- A hollow corner that joins a robot's elbow joint to its forearm tube, which leaves at 90°.
- Datum: the point where the elbow's axis (z) meets the forearm's axis (x).
- Joint side: a flat face at z = 56.15, 115 mm across. The joint's flange has a centring spigot 91.96 mm across and 2.5 mm high. It is held by ten M4 screws on a 100 mm circle, which need 9 mm of thread; the first lies 18° from x.
- Tube side: the tube is 75 mm outside, and its end stands at x = 58.
- Power and signal wires run from the joint into the tube, with a stick-on tie mount on the way.
- Torque: 150 N m at peak from the joint.
- People work beside it, so no sharp edges; dust and splashes.
- It adds to the load on the shoulder, so it should be light.
- 1,500 a year.

It is a hollow corner with two openings at right angles, rounded outside. Milled from solid, most of the block would become chips. At 1,500 a year a die pays, so it is cast in A380, with 4 mm walls round the joint, milled at the interfaces and painted.

From the joint's face a short collar runs into a 16° cone and a ball end of 44 mm radius. That gives draft and leaves no edge to hit on the body.

Ten ribs inside the collar take the M4 threads, so the wall can stay thin between them. Their noses carry 0.5 mm of stock, from which the 92 mm centring bore is cut.

The neck is 81 mm across and ends at x = 78. It is bored to 75.12 mm over 20 mm for the bonded tube. In bending the bond sees 150,000 / (π × 37.5² × 20) = 1.7 MPa. A 3 mm pin through neck and tube backs it up.

The neck's end stands 3 mm proud of the tube, where a hand can strike it; a square outer edge there would miss the need for no sharp edges. So it is rounded to 1.5 mm; the wall there is 2.9 mm, so the bore keeps its full length.

CAD program (build123d, mm):

```python
"""Elbow piece."""

import math
from functools import cache
from build123d import *

WRIST_OFFSET = 109.15
PITCH = {2: 0.4, 2.5: 0.45, 3: 0.5, 4: 0.7, 5: 0.8, 6: 1, 8: 1.25}
STOCK, DRAFT, LEAD, EASE = 0.5, 1.2, 0.5, 0.3  # machining stock on castings, their draft, lead-in chamfers of long and short seats

class LARGE:
    """Sizes of the elbow's joint module. Its z is the joint's axis; its x is the axis of the side port."""

    out, port, r, port_r = 65.2, 70.65, 58.5, 57.5  # from its centre to the output's face and the side port's; radii of housing and port
    screw, screws, screw_len, screw_r, flange_t = 4, 10, 12, 50, 4  # connection screws, and the flange that they hold
    pilot_r, pilot_h, rib_r = 46, 2.5, 3.6


class SMALL:
    """The same of the wrist's joint modules."""

    out, port = 47.5, 47.15


TUBE_BOND = 0.06
TUBE_PIN = (3, 6)
TUBE_PIN_AT = 6
ELBOW_STEP = LARGE.port + LARGE.out + SMALL.out + SMALL.port - WRIST_OFFSET
ELBOW_FACE, ELBOW_DOME, ELBOW_BALL, ELBOW_TAPER, ELBOW_WALL = ELBOW_STEP - LARGE.out, 2, 44, 16, 4
NECK_R, NECK_END, NECK_SEAT, NECK_BORE_R = 40.5, 78, 58, 36
FORE_R = 37.5
FOOT = (Align.CENTER, Align.CENTER, Align.MIN)
HANG = (Align.CENTER, Align.CENTER, Align.MAX)


def tan(angle):
    return math.tan(math.radians(angle))


def polar(r, angle):
    return r * math.cos(math.radians(angle)), r * math.sin(math.radians(angle))


def circle(r, angles, start=0):
    """Points on a circle: at the angles listed, or so many evenly spaced."""
    if isinstance(angles, int):
        angles = [360 * k / angles for k in range(angles)]
    return [polar(r, start + a) for a in angles]


def section(*points):
    """Half section of a round piece, as (radius, z)."""
    with BuildSketch(Plane.XZ) as sketch:
        with BuildLine():
            Polyline(*points, close=True)
        make_face()
    return sketch.sketch


def turned(sketch):
    with BuildPart() as part:
        revolve(sketch, Axis.Z)
    return part.part


def drill_depth(d, depth):
    return depth + 2 * PITCH[d]


@cache
def tapped(d, depth):
    """A blind tapped hole from z = 0 down, with the tap drill's run-out."""
    core, end = round(d - PITCH[d], 2) / 2, drill_depth(d, depth)
    return turned(section((0, 0), (d / 2, 0), (d / 2, -depth), (core, -depth), (core, -end), (0, -end - core * tan(20))))


def rib(r0, r1, half, z0, z1):
    """A round-nosed rib along x that narrows to its half width at z1."""
    with BuildPart() as part:
        with BuildSketch(Plane.XY.offset(z0)):
            with Locations(((r0 + r1) / 2, 0)):
                SlotCenterToCenter(r1 - r0, 2 * (half + (z1 - z0) * tan(DRAFT)))
        extrude(amount=z1 - z0, taper=DRAFT)
    return part.part


def crossing(part):
    """The edges in which two round bodies meet."""
    return [e for e in part.edges() if e.geom_type not in (GeomType.LINE, GeomType.CIRCLE)]


def screw_rib(m, z0, z1):
    """Takes a connection screw; its nose carries the stock from which the pilot is bored."""
    return rib(m.pilot_r - STOCK + m.rib_r, m.r, m.rib_r, z0, z1)


@cache
def pilot_bore(m):
    depth = m.pilot_h + 0.5
    return turned(section((0, 0), (m.pilot_r + EASE, 0), (m.pilot_r, -EASE), (m.pilot_r, -depth), (0, -depth)))


def port_thread(m):
    return m.screw_len - m.flange_t + 1


BASE_STAR = 180 / LARGE.screws  # half a pitch, so that x lies between two screw ribs


def dome(wall, top, lean=0):
    """The elbow piece's body: a collar, a cone and a ball end, all `wall` inside the skin."""
    r, collar = ELBOW_BALL - wall, LARGE.port_r - wall
    x, z = polar(r, -ELBOW_TAPER)
    knee = ELBOW_DOME + z + (collar - x) / tan(ELBOW_TAPER)
    with BuildPart() as part:
        with BuildSketch(Plane.XZ.rotated((0, 0, 180))) as half:
            with BuildLine():
                Polyline((0, ELBOW_DOME - r), (0, top), (collar + (top - knee) * tan(lean), top), (collar, knee), (x, ELBOW_DOME + z))
                CenterArc((0, ELBOW_DOME), r, -90, 90 - ELBOW_TAPER)
            make_face()
            fillet(half.vertices().sort_by_distance((collar, knee))[0], 50 - wall)
        revolve(axis=Axis.Z)
    return part.part


@cache
def elbow_skin():
    """z is the elbow's axis, x the forearm's."""
    with BuildPart() as skin:
        add(dome(0, ELBOW_FACE + STOCK))
        with Locations(Rot(0, 90, 0)):
            Cylinder(NECK_R, NECK_END, align=FOOT)
        fillet(crossing(skin), 8)
        fillet(skin.edges().sort_by(Axis.X)[-1], 1.5)  # the neck's end, which stands proud of the tube
    return skin.part


@cache
def elbow_room():
    m = LARGE
    with BuildPart() as room:
        add(dome(ELBOW_WALL, ELBOW_FACE + 1, 1.5), rotation=(0, 0, 180))
        with PolarLocations(0, m.screws, BASE_STAR):
            add(screw_rib(m, -5, ELBOW_FACE + 2), mode=Mode.SUBTRACT)
    return room.part


@cache
def neck_room():
    with BuildPart() as room:
        with Locations(Pos(5, 0, 0) * Rot(0, 90, 0)):
            Cone(NECK_BORE_R - 0.8, NECK_BORE_R + 0.9, NECK_END - 4, align=FOOT)
    return room.part


@cache
def make_elbow_piece():
    m = LARGE
    with BuildPart() as elbow:
        add(elbow_skin())
        add(elbow_room(), mode=Mode.SUBTRACT)
        add(neck_room(), mode=Mode.SUBTRACT)
        split(bisect_by=Plane.XY.offset(ELBOW_FACE), keep=Keep.BOTTOM)
        with Locations((0, 0, ELBOW_FACE)):
            add(pilot_bore(m), mode=Mode.SUBTRACT)
            with Locations(circle(m.screw_r, m.screws, BASE_STAR)):
                add(tapped(m.screw, port_thread(m)), mode=Mode.SUBTRACT)
        with Locations(Pos(NECK_SEAT, 0, 0) * Rot(0, 90, 0)):
            Cylinder(FORE_R + TUBE_BOND, NECK_END, align=FOOT, mode=Mode.SUBTRACT)
        with Locations((NECK_SEAT + 2 * TUBE_PIN_AT, 0, 0)):
            Cylinder(TUBE_PIN[0] / 2, NECK_END, align=HANG, mode=Mode.SUBTRACT)
    return elbow.part


result = make_elbow_piece()
```
